Two plates 48 mm apart hold the six arm roots of a delivery drone; this is the upper one, which also carries the avionics under a closed canopy, and 50 are needed a year. From the hub's centre, with an arm along x and one every 60°, each arm's clamp meets the plate at radius 127 mm with a 5 mm dowel and four M4 screws on a rectangle 34 mm along the arm by 43 across, and pushes inward with 1.8 kN at full thrust; six M3 posts stand at radius 95 mm midway between arms, four rubber mounts with 7 mm necks sit at x ±29, y ±46 and carry a tray, 76 mm along x by 110, 12 mm above the plate, and two radios, 26 mm along x by 32, lie at x ±60. A circuit board below must stay reachable in its middle and, with two fingers, at a plug at radius 87 mm in line with each arm, while the canopy leaves 157 mm from centre to wall at the arms and 132 between them.

The plate has to be stiff in its own plane yet open over the middle of the board and over the plugs. I laser-cut it from 3 mm 7075: everything is a flat outline, and 50 a year pay for no tool.

The outline follows the canopy's six lobes, at 154 mm over the arms and 129 between them.

An 84 × 64 mm window opens the middle of the board. The tray on the rubber mounts covers all but 4 mm at each end of it, so the tray has to be pulled off them before a hand gets to the board. Six slots of 62 × 24 mm lie across the arms at radius 87 mm, for two fingers. Between the window and the slots on the x axis stay 33 mm of metal, which seat the 26 mm radios. The laser leaves edges that would cut the fingers that go in, so window, slots and outline have a 0.3 mm chamfer on both faces, run round with a hand tool after the cut.

The arms' push must pass between the slots. Each web there is about 30 mm wide, so 1,800 N / (30 × 3) mm² gives 20 MPa before any bending.

The dowel holes are 5.1 mm, so that the dowels take the shear with little play. The laser holds only about ±0.1 mm, as much as that play, so it cuts them at 4.8 mm and a reamer brings them to 5.1. The screw holes, at 4.5 and 3.4 mm, only clear their screws.

The part in CadQuery (millimetres):

```python
"""Upper plate."""

import math
import cadquery as cq

ARM_COUNT = 6
CLEAR = {3: 3.4, 4: 4.5, 5: 5.5, 6: 6.6}
PLATE_T = 3
UPPER_INSET = 6
EDGE_BREAK = 0.3  # on the laser-cut edges that fingers meet
FACE_R, FACE_HALF = 160, 28  # the six faces that the arms leave
RECESS_R, RECESS_HALF = 135, 28  # the six recesses between them
CLAMP_U = 127
CLAMP_BOLTS = [(-17, -21.5), (17, 21.5)]
ROOT_DOWEL = (5, 12)
KEY_PLAY = 0.1
STANDOFF_R = 95
DAMPERS = [(x, y) for x in (-29, 29) for y in (-46, 46)]
PLUG_WINDOW_R, PLUG_WINDOW = 87, (62, 24)  # room for two fingers over the plugs of each arm


def turned(x, y, angle):
    c, s = math.cos(math.radians(angle)), math.sin(math.radians(angle))
    return x * c - y * s, x * s + y * c


def about_hub(points):
    return [turned(x, y, 60 * k) for k in range(ARM_COUNT) for x, y in points]


def hub_plate(inset, thickness):
    """The canopy's six-lobed plan, so far inside its outer skin."""
    face = cq.Vector(FACE_R, FACE_HALF)
    recess = cq.Vector(*turned(RECESS_R, -RECESS_HALF, 30))
    along = (face - recess).normalized()
    side = cq.Vector(-along.y, along.x)
    lean = []
    for corner, normal in ((face, cq.Vector(1, 0)), (recess, cq.Vector(*turned(1, 0, 30)))):
        lean.append(corner - (normal + side) * (inset / (1 + normal.dot(side))))
    (fx, fy), (rx, ry) = [(p.x, p.y) for p in lean]
    lobe = [(rx, -ry), (fx, -fy), (fx, fy), (rx, ry)]

    def radius(edge):
        return math.hypot(edge.Center().x, edge.Center().y)

    between = (math.hypot(fx, fy) + math.hypot(rx, ry)) / 2
    return (
        cq.Workplane("XY")
        .polyline(about_hub(lobe))
        .close()
        .extrude(thickness)
        .edges("|Z")
        .filter(lambda e: radius(e) > between)
        .fillet(max(10 - inset, 3))
        .edges("|Z")
        .filter(lambda e: radius(e) < between)
        .fillet(14 + inset)
    )


LOWER_BOLTS, UPPER_BOLTS = (about_hub([(CLAMP_U + side * x, y) for x, y in CLAMP_BOLTS]) for side in (1, -1))

# windows over the board and its plugs
board_window = cq.Workplane("XY").rect(84, 64).extrude(PLATE_T).edges("|Z").fillet(12)
plug_windows = (
    cq.Workplane("XY")
    .polarArray(PLUG_WINDOW_R, 0, 360, ARM_COUNT)
    .slot2D(*PLUG_WINDOW, angle=90)
    .extrude(PLATE_T)
)

plate = (
    hub_plate(UPPER_INSET, PLATE_T)
    .cut(board_window)
    .cut(plug_windows)
    .faces("|Z")
    .edges()
    .chamfer(EDGE_BREAK)  # outline, window and slots; the holes come after and stay plain
)

top = cq.Workplane("XY", origin=(0, 0, PLATE_T))
plate = (
    plate.copyWorkplane(top)
    .pushPoints(LOWER_BOLTS + UPPER_BOLTS)
    .hole(CLEAR[4], PLATE_T)
    .copyWorkplane(top)
    .polarArray(STANDOFF_R, 30, 360, ARM_COUNT)
    .hole(CLEAR[3], PLATE_T)
    .copyWorkplane(top)
    .pushPoints(DAMPERS)
    .hole(7, PLATE_T)
    .copyWorkplane(top)
    .polarArray(CLAMP_U, 0, 360, ARM_COUNT)
    .hole(ROOT_DOWEL[0] + KEY_PLAY, PLATE_T)
)

result = plate
```
